Two dials on a pocket radio turn behind a panel, and each needs a clear, dustproof cover that also gives the eye a fixed mark to read against. The cover drops into a rebate 10.2 by 12.2 mm and 1 mm deep, with 2.6 mm corners, round a 7.4 by 9.4 mm opening, and a trim sheet with a 7 by 9 mm window then closes over it; small pockets at the middle of both long sides go 0.8 mm beyond the cover's edge and 0.7 mm deep. From the cover's outer face the dials lie 5.9 and 7.0 mm back, with radial ticks that pass the window's centre, parallel to its short side, between 1.5 mm to one side of it and 2.5 mm to the other. The need is 400,000 a year, two per radio.

Clear polystyrene, injection moulded, gives a bright pane cheaply, and nothing loads it. The pane is 10 by 12 mm and 1 mm thick, so it lies flush with 0.1 mm of play, and the trim hides 1.5 mm of its edge all round. The gate goes on a long edge, where the pockets take its stub whichever way round the lens is laid.

A line printed on the pane would sit 6 or 7 mm in front of the dial and seem to shift with the eye. So the pointer is a blade on the inner face, 5 mm long and 1 mm thick, reaching 4 mm back. It ends 0.9 mm from the nearer dial and 2 mm from the other, close enough to read both, and one mould serves the two. The blade lies along the ticks and is drafted to leave the mould.

The model, in CadQuery:

```python
"""Dial lens. A clear pane whose edge lies under the plate. The pointer is a blade on its inner face that ends close to the dial."""

from math import radians, tan
import cadquery as cq

DRAFT = 1
RIB_DRAFT = 0.6
RIB_R = 0.3
WINDOW_W = 7
WINDOW_H = 9
WINDOW_R = 1
LENS_T = 1
LENS_LAP = 1.5
POINTER_L = 5
POINTER_H = 4


def slope(height, angle):
    return abs(height) * tan(radians(angle))


def block(length, width, zs, taper, corner, draft=DRAFT):
    """A round-cornered block that narrows from zs[0] to zs[1]: by draft in X and by taper in Y."""
    outlines = [
        cq.Sketch()
        .rect(length - 2 * slope(z - zs[0], draft), width - 2 * slope(z - zs[0], taper))
        .vertices()
        .fillet(corner)
        .moved(cq.Location(cq.Vector(0, 0, z)))
        for z in zs
    ]
    return cq.Workplane("XY").placeSketch(*outlines).loft(ruled=True)


def window(more=0):
    """The dial window's outline, grown by more."""
    return (
        cq.Sketch()
        .rect(WINDOW_W + 2 * more, WINDOW_H + 2 * more)
        .vertices()
        .fillet(WINDOW_R + more)
    )


lens = (
    cq.Workplane("XY")
    .placeSketch(window(LENS_LAP))
    .extrude(LENS_T)
    .union(block(POINTER_L, LENS_T, (LENS_T, LENS_T + POINTER_H), RIB_DRAFT, RIB_R))
)

result = lens
```
